- Rear wall of the upper half of a shredder's gear room. Oil is filled in through it, and the room breathes there.
- Datum: the shafts' height, where the box splits, and the bulkhead's outer face; x runs outward from that face.
- The bulkhead reaches 255 mm to the rear of the machine's middle. The wall butts against its outer face.
- The end plate lies from x = 70 to x = 105 and reaches 243 mm to the rear. The wall covers its edge.
- The half box is 120 mm high, flat above and below. A roof plate meets the wall's inside at 110 to 116 mm.
- A G1/2 breather plug with 10 mm of thread goes in from the rear. The oil stands 66 mm below the shafts.
- In a jam the gears push their shafts apart in height with 3,030 Nm / 0.080 m = 37.9 kN. The box must hold together.
- Dusty hall, hosed nearby; 120 a year.

The wall closes the gear room and ties the bulkhead to the end plate.

It is a flat piece of S235, 105 x 120 x 12 mm, laser cut and welded in. The 105 mm spans the 70 mm room and the end plate's full 35 mm edge. The 12 mm thickness brings the outside flush with the bulkhead, and it holds all 10 mm of the plug's thread, so the plug does not reach into the room.

The G1/2 port is midway along the gear room, 35 mm from the bulkhead, so oil poured in falls between bulkhead and end plate. At 85 mm above the shafts it is 151 mm above the oil, and its upper edge stays 14.5 mm below the roof plate.

In the plate itself the port is the weakest place: 99 x 12 mm remain. Even if this wall alone passed the whole tooth force, the shear there would be 37,900 / 1,188 = 32 MPa.

The welds are stressed higher. The outside seams are dressed flush, so only the upright fillets inside count, one at the bulkhead and one at the end plate, each 110 mm long below the roof plate. They need a throat of 5 mm. Under the same force each then sees 37,900 / 550 = 69 MPa in shear and, with half the 70 mm room as lever, 37,900 x 35 x 6 / (5 x 110 x 110) = 132 MPa in bending. Together that is 149 MPa, and fillets on S235 may bear 208 MPa.

The model, in OpenSCAD:

```openscad
// Filler cheek, seen from the rear. X starts at the middle of its length and points toward the bulkhead,
// against the brief's x; Y counts up from the shafts, and Z outward from the wall's inside.

$fn = 96;

UPPER_H = 120;
WALL_X = 320;
END_FACE = 450;  // outer face of the end plate; like WALL_X, it counts from the machine's middle
END_PLATE_T = 35;
BULKHEAD_T = 25;
CHEEK_T = 12;
ROOM_L = END_FACE - END_PLATE_T - WALL_X - BULKHEAD_T;
PORT_D = 20.96;
FILLER_Z = 85;
PORT_X = END_PLATE_T / 2;

// A rectangle standing on z = 0, with through holes [x, y, diameter].
module plate(x0, x1, y0, y1, thickness, holes = []) {
    linear_extrude(thickness)
        difference() {
            translate([x0, y0])
                square([x1 - x0, y1 - y0]);
            for (hole = holes)
                translate([hole[0], hole[1]])
                    circle(d = hole[2]);
        }
}

module cheek(ports = []) {
    reach = (ROOM_L + END_PLATE_T) / 2;
    plate(-reach, reach, 0, UPPER_H, CHEEK_T, [for (z = ports) [PORT_X, z, PORT_D]]);
}

cheek([FILLER_Z]);
```
